A pneumatic damper's plunger leaves its housing through this piece, which guides it, keeps dust out and ends its outward stroke. All depths run back from the housing's front face.

- Plunger: 32 mm, sliding 24 mm. No metal may touch it.
- Housing: 38 mm bore behind an oval recess 57 × 39.2 mm, 4.5 mm deep, with 5.5 mm end radii. The bore's lead-in opens to 39 mm at the recess's floor. M4 threads lie 23 mm either side of the axis.
- A stop lands on the front face, so nothing may stand out of the recess.
- Guide ring: split, 8 × 1.5 mm, centred 9.6 mm deep, loaded with 700 N sideways.
- Wiper: felt, 32 × 35.6 × 2 mm, ahead of the ring, not to be squeezed.
- A rubber buffer strikes the rear end, 21.5 mm deep, with up to 1.6 kN.
- The space behind must breathe to the outside.
- Quantity: 600 a year.

Ring, wiper and spigot must be concentric, so spigot, bore and both grooves are turned from 6061 in one chucking. The oval flange is milled afterwards and the piece anodised.

The spigot is 37.95 mm, a close fit in the 38 mm bore, and 17 mm long. With the 4 mm flange it reaches the buffer's line. The flange measures 56 × 38.2 mm and sits 0.5 mm below the housing's face; countersunk holes keep the M4 heads down too.

The bore is 32.4 mm, which leaves 0.2 mm around the plunger. The ring's groove has a 35.1 mm floor, giving the ring 0.1 mm of play. The wiper's groove is 36 mm across and 2.2 mm wide, so the felt floats.

A flat 0.5 mm deep along the spigot lets the space behind breathe past the flange's edge, where the bore's lead-in leaves 0.4 mm open.

The part in FreeCAD (millimetres):

```python
"""Gland. x = 0 is its front, 0.5 mm behind the housing's front face; x points out of the housing, and z down in use."""

import math
import FreeCAD as App
import Part
from FreeCAD import Vector

EDGE = 0.5  # broken edges and lead-ins
BORE_D = 38
M4_CLEAR = 4.5
RECESS_D = 39.2
RECESS_EAR = 5.5
EAR_Y = 23
GLAND_T, GLAND_PLAY = 4, 0.5  # its flange
SPIGOT_D, SPIGOT_L = BORE_D - 0.05, 17  # centres in the bore
VENT_FLAT = 0.5  # along the spigot, underneath in use: the space behind the gland breathes here
METAL_GAP, LAND_EDGE = 0.2, 0.3  # the plunger clears the metal by this, and touches only the guide ring and the wiper; the edges beside it
WIPER_AT, WIPER_W, WIPER_D = 1, 2, 35.6  # soft oiled wool felt, 0.2 g/cm3, with the plunger's own diameter as its bore
WIPER_FLOAT = 0.2  # it floats in its groove and isn't squeezed, so that it doesn't hold the plunger back
RING_T = 1.5
RING_GROOVE = 8.2
RING_PLAY = 0.1
MOUTH_RING_AT = 5
GLAND_L = GLAND_T + SPIGOT_L
PLUNGER_D = 32
MOUTH_RING_D = PLUNGER_D + RING_PLAY + 2 * RING_T
GLAND_SCREW_HEAD = 8.96
EARS = [(-EAR_Y, 0), (EAR_Y, 0)]


def oval_flange(depth, less=0):
    """The oval of the gland's recess, or one that much smaller, below z = 0."""
    waist, ear = RECESS_D / 2 - less, RECESS_EAR - less
    slant = math.acos((waist - ear) / EAR_Y)
    waist_x, waist_y = waist * math.cos(slant), waist * math.sin(slant)
    ear_x, ear_y = EAR_Y + ear * math.cos(slant), ear * math.sin(slant)
    edges = [
        Part.Arc(Vector(waist_x, waist_y, 0), Vector(0, waist, 0), Vector(-waist_x, waist_y, 0)),
        Part.LineSegment(Vector(-waist_x, waist_y, 0), Vector(-ear_x, ear_y, 0)),
        Part.Arc(Vector(-ear_x, ear_y, 0), Vector(-EAR_Y - ear, 0, 0), Vector(-ear_x, -ear_y, 0)),
        Part.LineSegment(Vector(-ear_x, -ear_y, 0), Vector(-waist_x, -waist_y, 0)),
        Part.Arc(Vector(-waist_x, -waist_y, 0), Vector(0, -waist, 0), Vector(waist_x, -waist_y, 0)),
        Part.LineSegment(Vector(waist_x, -waist_y, 0), Vector(ear_x, -ear_y, 0)),
        Part.Arc(Vector(ear_x, -ear_y, 0), Vector(EAR_Y + ear, 0, 0), Vector(ear_x, ear_y, 0)),
        Part.LineSegment(Vector(ear_x, ear_y, 0), Vector(waist_x, waist_y, 0)),
    ]
    oval = Part.Face(Part.Wire([edge.toShape() for edge in edges]))
    return oval.extrude(Vector(0, 0, -depth))


GLAND_BORE = PLUNGER_D + 2 * METAL_GAP
GLAND_GROOVES = [(WIPER_D + 2 * WIPER_FLOAT, WIPER_AT, WIPER_W + WIPER_FLOAT), (MOUTH_RING_D, MOUTH_RING_AT, RING_GROOVE)]  # floor, start, width


# Flange and spigot, along z
spigot = Part.makeCylinder(SPIGOT_D / 2, SPIGOT_L - EDGE, Vector(0, 0, EDGE - GLAND_L))
lead_in = Part.makeCone(SPIGOT_D / 2 - EDGE, SPIGOT_D / 2, EDGE, Vector(0, 0, -GLAND_L))
gland = oval_flange(GLAND_T, GLAND_PLAY).multiFuse([spigot, lead_in]).removeSplitter()

# Bore with its broken edges
bore_r = GLAND_BORE / 2
gland = gland.cut(Part.makeCylinder(bore_r, GLAND_L, Vector(0, 0, -GLAND_L)))
gland = gland.cut(Part.makeCone(bore_r, bore_r + LAND_EDGE, LAND_EDGE, Vector(0, 0, -LAND_EDGE)))
gland = gland.cut(Part.makeCone(bore_r + LAND_EDGE, bore_r, LAND_EDGE, Vector(0, 0, -GLAND_L)))

for floor, start, width in GLAND_GROOVES:
    gland = gland.cut(Part.makeCylinder(floor / 2, width, Vector(0, 0, -start - width)))

# Countersunk screw holes, 90 degrees
sink = (GLAND_SCREW_HEAD - M4_CLEAR) / 2
for x, y in EARS:
    gland = gland.cut(Part.makeCylinder(M4_CLEAR / 2, GLAND_T, Vector(x, y, -GLAND_T)))
    gland = gland.cut(Part.makeCone(M4_CLEAR / 2, GLAND_SCREW_HEAD / 2, sink, Vector(x, y, -sink)))

# Turn the axis from z to x, and the ears from x to y
turn = App.Placement(Vector(0, 0, 0), App.Rotation(Vector(1, 1, 1), 120))
gland = gland.transformed(turn.toMatrix())

vent = Part.makeBox(SPIGOT_L, SPIGOT_D, 2 * VENT_FLAT, Vector(-GLAND_L, -SPIGOT_D / 2, SPIGOT_D / 2 - VENT_FLAT))
result = gland.cut(vent).removeSplitter()
Part.show(result)
```
